- This is the main deck of a quadcopter; everything else in the body fastens to it. One each, 3,000 a year.
- Datum: aircraft centre, y toward the tail.
- Below: four 6 mm arms, with roots at |y| = 20.7 to 38.5, clamped by a 3 mm plate under them. M3 screws come up at (±18, ±25.5) and need threads here.
- Above: M3 standoffs at (±15.6, -86), (±9.3, ±34) and (±10, 97).
- Control boards: four upright M3 screws, 30.5 mm square about the centre, held from this deck.
- Video transmitter: M2 screws from below, 20 mm square about y = 63.
- Two upright camera plates, 2 mm thick with inner faces 19 mm apart, drop tabs in at y = -97.5 to -91.5 and -74.5 to -64.5.
- A 2.5 mm cable tie holds an antenna across the tail.
- Load: 27.5 N up on each arm, 114 mm to the side. Keep it light.

The standoffs and camera tabs set the length, so the plate runs 202.5 mm from nose to tail. It is about 47 mm wide at the arms and narrower elsewhere, to save weight.

It is 3 mm 6061-T6, routed and anodised. Its mid-plane is 9 mm from the lower clamp plate's, so lifted arms load it with 27.5 x 114 / 9 = 350 N. At the front arms the solid strip across the centre line is about 16 x 3 mm, giving 7 MPa; the rear one is 20.5 mm wide, giving 6 MPa.

Eight 4.2 mm holes take press nuts, for the arm screws and the upright board screws. The tab slots are 0.2 mm larger than the tabs each way, with round reliefs so that square tabs seat.

Covered areas under the camera, boards and transmitter are pocketed 2 mm deep from above, and windows and slots remove more. The material at the arm roots stays full thickness. The rear window also lets the cable tie pass round the tail.

The model, in CadQuery:

```python
"""Middle plate."""

import math

import cadquery as cq

MIDDLE_T = 3
CAMERA_PLATE_T = 2
M2_HOLE = 2.2
M3_HOLE = 3.2
PRESS_NUT_HOLE = 4.2
INNER_POST, ARM_BOLT = (9.3, 34), (18, 25.5)  # the two root screws of an arm
FRONT_POST, REAR_POST = (15.6, -86), (10, 97)
STACK_PITCH, SMALL_PITCH = 30.5, 20  # standard board patterns
VTX_Y = 63
MIDDLE_EDGE = [(12.5, -101, 3), (17.3, -96, 5), (19.8, -85.5, 8), (17.2, -77, 8), (17.2, -39, 4), (24, -25, 4), (19.4, -17.5, 8), (18, -9, 30),
               (18, 9, 30), (19.4, 17.5, 8), (24, 25, 4), (18.2, 37, 4), (18.5, 50.5, 4), (13.7, 56, 4), (13.7, 71, 4), (18.3, 75.5, 3),
               (18.3, 81.5, 3), (14, 85, 3), (14.5, 101.5, 4.4)]
MIDDLE_FRONT_WINDOW = [(0, -78.8, 3), (5.2, -76, 2), (5.2, -64, 2), (0, -58.3, 2)]
MIDDLE_REAR_WINDOW = [(0, 77.8, 2), (6, 81, 2), (6, 88, 2), (0, 95.5, 2)]
MIDDLE_SLOTS = [(0, 20, 7), (VTX_Y - 0.5, 22, 6)]  # y, length, width
MIDDLE_ROUNDS = [(-49, 7.5), (-25, 9)]  # y, diameter
TIE_HOLE = (4.8, -56.5)
POCKET_FLOOR = 1
CENTRE_QUARTER = [(15, 10.5, 1.7), (10.5, 10.5, 2.5), (10.5, 19, 2)]
CENTRE_POCKET = [*[(x, -y, r) for x, y, r in reversed(CENTRE_QUARTER)], *CENTRE_QUARTER]
REAR_BAY_POCKET = [(12, 39.5, 2), (12, 49.5, 2), (6.8, 49.5, 3), (6.8, 75.5, 2)]
CAMERA_BAY_POCKET = [(7, -97, 2), (7, -81, 2)]
CAMERA_BAY = 19  # micro camera standard
LOWER_TABS = [(-74.5, -64.5), (-97.5, -91.5)]
TAB_PLAY, RELIEF_R = 0.2, 0.85


def pair(x, y):
    return [(x, y), (-x, y)]


def four(x, y, about=0):
    return [(sx * x, about + sy * y) for sy in (-1, 1) for sx in (1, -1)]


def both_sides(half):
    """A whole outline from its half at +x."""
    return [*half, *[(-x, y, r) for x, y, r in reversed(half) if x]]


def outline(corners, z=0):
    """A closed outline with corners (x, y, radius), at height z."""
    points = [cq.Vector(x, y) for x, y, _ in corners]
    wp = cq.Workplane("XY", origin=(0, 0, z))
    for i, (_, _, r) in enumerate(corners):
        corner = points[i]
        back = (points[i - 1] - corner).normalized()
        ahead = (points[(i + 1) % len(points)] - corner).normalized()
        half_angle = back.getAngle(ahead) / 2
        setback = r / math.tan(half_angle)
        start = corner + back * setback
        middle = corner + (back + ahead).normalized() * (r / math.sin(half_angle) - r)
        end = corner + ahead * setback
        wp = wp.lineTo(start.x, start.y) if i else wp.moveTo(start.x, start.y)
        wp = wp.threePointArc((middle.x, middle.y), (end.x, end.y))
    return wp.close()


def tab_slot(x, ends):
    """The slot for one tab of a camera plate, with the cutter's reliefs."""
    length, width = ends[1] - ends[0] + TAB_PLAY, CAMERA_PLATE_T + TAB_PLAY
    w, h, r = width / 2, length / 2, RELIEF_R
    return (
        cq.Workplane("XY", origin=(x, sum(ends) / 2, 0))
        .moveTo(-w, -h)
        .lineTo(w, -h)
        .threePointArc((w + r, -h + r), (w, -h + 2 * r))
        .lineTo(w, h - 2 * r)
        .threePointArc((w + r, h - r), (w, h))
        .lineTo(-w, h)
        .threePointArc((-w - r, h - r), (-w, h - 2 * r))
        .lineTo(-w, -h + 2 * r)
        .threePointArc((-w - r, -h + r), (-w, -h))
        .close()
        .extrude(MIDDLE_T)
    )


def pocket(half, thickness):
    """The room of a pocket in the top of a plate."""
    return outline(both_sides(half), POCKET_FLOOR).extrude(thickness - POCKET_FLOOR)


POSTS = [*pair(*FRONT_POST), *four(*INNER_POST), *pair(*REAR_POST)]
STACK = four(STACK_PITCH / 2, STACK_PITCH / 2)
VTX_HOLES = four(SMALL_PITCH / 2, SMALL_PITCH / 2, VTX_Y)

plate = outline(both_sides(MIDDLE_EDGE)).extrude(MIDDLE_T)
for window in (MIDDLE_FRONT_WINDOW, MIDDLE_REAR_WINDOW):
    plate = plate.cut(outline(both_sides(window)).extrude(MIDDLE_T))
for tab in LOWER_TABS:
    for x, y in pair((CAMERA_BAY + CAMERA_PLATE_T) / 2, 0):
        plate = plate.cut(tab_slot(x, tab))

plate = plate.faces(">Z").workplane(origin=(0, 0, 0))
for y, length, width in MIDDLE_SLOTS:
    plate = plate.pushPoints([(0, y)]).slot2D(length, width, 90).cutThruAll()
for y, diameter in MIDDLE_ROUNDS:
    plate = plate.pushPoints([(0, y)]).hole(diameter)
plate = (
    plate.pushPoints(POSTS + four(SMALL_PITCH / 2, SMALL_PITCH / 2))
    .hole(M3_HOLE)
    .pushPoints(STACK + four(*ARM_BOLT))
    .hole(PRESS_NUT_HOLE)
    .pushPoints(VTX_HOLES + four(STACK_PITCH / 2, STACK_PITCH / 2, VTX_Y) + pair(*TIE_HOLE))
    .hole(M2_HOLE)
)

for half in (CAMERA_BAY_POCKET, CENTRE_POCKET, REAR_BAY_POCKET):
    plate = plate.cut(pocket(half, MIDDLE_T))

result = plate
```
